Six motor leads, 1.8 mm across and bared where they are sealed, must pass from a flameproof motor into its terminal box without letting flame through. They are potted in epoxy on the bench, and this part is the shell for the resin.

It goes through a 14 mm hole in the box's floor, which is 14 mm thick. The hole has a 0.5 mm chamfer on the motor's side. The part enters from that side and is held from the box's side by an M14 x 1 nut, 3 mm high. Either chamber may explode at 15 bar. Its joint with the hole must be at least 12.5 mm long, with 0.2 mm gap at most. The resin is poured with the part upright and mustn't run out or pull loose. Leads need at least 1 mm between them. 5,000 a year.

I make it a cup, turned from C360 brass bar, which cuts easily and bonds to the resin. The outside is 13.95 mm, so the gap is 0.05 mm, and the joint is 13 mm long between the hole's chamfer and the thread.

A 17 mm collar stops it on the motor's side, and the thread above the floor takes the nut. Pressure from either chamber pushes with about 1.5 MPa × 154 mm² = 230 N, which collar or nut holds.

Round all over, the part would have nothing to stop it from turning with the nut and twisting the leads. So the collar has two milled flats, 14 mm across, on the 2.5 mm at its motor end. A spanner holds them while the nut is tightened, before the box is screwed to the motor. They end 0.5 mm short of the groove inside and leave 1.5 mm of wall beside the bore.

The cup's floor is 2 mm thick, with six 1.8 mm holes in two rows at 3 mm pitch. It spaces the leads 1.2 mm apart and keeps the liquid resin in. The 11 mm bore above it gives the resin a long bond. A 12.5 mm groove inside keys the resin against being pushed out. It sits within the collar, where 2.25 mm of wall remains.

The model, in build123d:

```python
"""Bushing sleeve. A cup whose floor spaces the leads and keeps the resin in; its outside is a flame path, and ends in M14 x 1 for the nut that draws its collar tight."""

from build123d import *

SPIGOT_PLAY = 0.05
LEAD_IN = 0.5
FLOOR = 14
BUSHING_D = 14
LEAD_D = 1.8
LEAD_PITCH = 3
SLEEVE_FROM = -6
SLEEVE_TO = 18
SLEEVE_COLLAR_D = 17
SLEEVE_FLATS = (14, 2.5)  # for a spanner: size across, length from the motor end
RESIN_D = 11
RESIN_FROM = -4
RESIN_KEY = (12.5, 2, -3)
LEADS = [(i * LEAD_PITCH, j * LEAD_PITCH / 2) for j in (1, -1) for i in (1, 0, -1)]


def outline(points):
    """A face through points (u, v), or (u, v, radius) for a rounded corner."""
    with BuildSketch() as sketch:
        with BuildLine():
            Polyline([p[:2] for p in points], close=True)
        make_face()
        for u, v, radius in (p for p in points if len(p) == 3):
            fillet(sketch.vertices().sort_by_distance((u, v, 0))[0], radius)
    return sketch.sketch


def turned(points):
    """An outline (r, z) revolved about z."""
    section = outline(points)
    with BuildPart() as body:
        with BuildSketch(Plane.XZ):
            add(section)
        revolve(axis=Axis.Z)
    return body.part


def round_bar(points):
    """All that lies between a contour (r, z) and the axis."""
    return turned([(0, points[0][1]), *points, (0, points[-1][1])])


def ring(bore, outside, high, z=0):
    return turned([(bore / 2, z), (outside / 2, z), (outside / 2, z + high), (bore / 2, z + high)])


SLEEVE_R = (BUSHING_D - SPIGOT_PLAY) / 2
SLEEVE = [(BUSHING_D / 2 - 0.7, SLEEVE_TO), (BUSHING_D / 2, SLEEVE_TO - 0.7), (BUSHING_D / 2, FLOOR - LEAD_IN), (SLEEVE_R, FLOOR - 1), (SLEEVE_R, 0),
          (SLEEVE_COLLAR_D / 2, 0), (SLEEVE_COLLAR_D / 2, SLEEVE_FROM)]

room = ring(0, RESIN_D, SLEEVE_TO - RESIN_FROM, RESIN_FROM) + ring(0, *RESIN_KEY)
with BuildPart() as sleeve:
    add(round_bar(SLEEVE))
    add(room, mode=Mode.SUBTRACT)
    with Locations(LEADS):
        Hole(LEAD_D / 2)
    with Locations((0, 0, SLEEVE_FROM)), PolarLocations(SLEEVE_FLATS[0] / 2, 2):  # the flats stop short of the resin's groove
        Box(SLEEVE_COLLAR_D, SLEEVE_COLLAR_D, SLEEVE_FLATS[1], align=(Align.MIN, Align.CENTER, Align.MIN), mode=Mode.SUBTRACT)

result = sleeve.part
```
